A spinning-disc atomiser hangs below the motor at the end of a drone's arm. Design what carries it.

Datum: centre of the motor cup's flat underside, z up.
- Cup: M3 threads at (±12, ±24). Drain holes of 4 mm at (±16.5, ±15) must stay open. A 7 mm cable leaves at the centre through a grommet 14.6 wide. A hose grommet of the same width sits at (29, 0), and the hose runs down outside.
- Atomiser: a round taper socket, 22 deep, with its floor at z = -150. It is 32.2 mm wide at the floor and 33.1 at the mouth. Two 2.9 mm tapping screws enter from ±y, 11 above the floor. Two screw heads stand 1.7 high on the floor, out to radius 11.4.

The atomiser weighs about 0.5 kg, centred some 25 below the socket's floor. The rotor has two blades and reaches 32 turns a second. Wet with pesticide; 40,000 a year.

Half a kilogram on a 175 mm lever must not swing with the rotor, so stiffness decides. A hollow taper, 38 mm wide at the top with 3 mm walls, puts the material far out and lets the cable run inside. Two blades pass on each turn, and so shake the stalk at up to 64 Hz. In damp nylon with 30% glass I estimate a first mode near 70 Hz. The shaking would come within 9% of that, and the sway would be magnified about six times. So the nylon has 50% glass. Damp, that is about 1.7 times as stiff, and lifts the mode to about 90 Hz, where the sway is magnified about twice; to be tested.

The 1.2° taper does two jobs: it lets the moulding leave its core, and it forms the plug for the socket, with 0.25 mm of play all round. In the plug the wall grows to about 5.5 mm, which gives the tapping screws their bite. The last 3 mm are bored wider to clear the screw heads.

The flange is 42 x 60 x 4 mm. It stops at x = 21, just short of the hose's grommet, and is pierced for screws and drains. Two ribs, 3.6 mm thick at the top, start at the flange, where bending is greatest, and run down the sides until they sink into the tube at z = -87.

CAD program (CadQuery, mm):

```python
"""Spray stalk, moulded in PA6-GF50: with 30% glass its first mode would lie too near the blades' 64 Hz."""

from math import radians, tan
import cadquery as cq

CUP_DRAINS = [(x, y) for x in (-16.5, 16.5) for y in (-15, 15)]
STALK_SCREWS = [(x, y) for x in (-12, 12) for y in (-24, 24)]
STALK_LENGTH, STALK_PLUG = 150, 22
STALK_WAIST = 3 - STALK_LENGTH  # where its bore is narrowest


def stalk_radius(z):
    """Outside, at height z, which is negative below the flange's top face; the foot is a taper plug for the atomiser."""
    return 19 + z * tan(radians(1.2))


def spray_stalk_moulding():
    top, foot = stalk_radius(0), stalk_radius(-STALK_LENGTH)
    flange = cq.Sketch().rect(42, 60).vertices().fillet(7)
    body = (
        cq.Workplane("XZ")
        .polyline([(0, 0), (top, 0), (foot, -STALK_LENGTH), (0, -STALK_LENGTH)])
        .close()
        .revolve()
    )
    rib_outline = (
        cq.Workplane("YZ")
        .polyline([(29, -3), (16, -95), (-16, -95), (-29, -3)])
        .close()
        .extrude(5, both=True)
    )
    ribs = (
        cq.Workplane("XY", origin=(0, 0, -3))
        .rect(3.6, 70)
        .extrude(-97, taper=0.5)
        .intersect(rib_outline)
    )
    bore = (
        cq.Workplane("XZ")
        .polyline([
            (0, 0), (top - 3, 0), (foot - 2.4, 30 - STALK_LENGTH), (foot - 5.2, 18 - STALK_LENGTH), (foot - 5.5, STALK_WAIST),
            (foot - 3, STALK_WAIST), (foot - 2.9, -STALK_LENGTH), (0, -STALK_LENGTH),
        ])
        .close()
        .revolve()
    )
    screws = cq.Workplane("XY").pushPoints(STALK_SCREWS).circle(3.4 / 2).extrude(-4, taper=-1)
    drains = cq.Workplane("XY").pushPoints(CUP_DRAINS).circle(4 / 2).extrude(-4, taper=-1)
    return (
        cq.Workplane("XY")
        .placeSketch(flange)
        .extrude(-4, taper=2)
        .union(body)
        .union(ribs)
        .cut(bore)
        .cut(screws)
        .cut(drains)
    )


# one drilling across the plug, through both walls
stalk_bores = (
    cq.Workplane("XZ", origin=(0, 0, STALK_PLUG / 2 - STALK_LENGTH))
    .circle(2.3 / 2)
    .extrude(17, both=True)
)

result = spray_stalk_moulding().cut(stalk_bores)
```
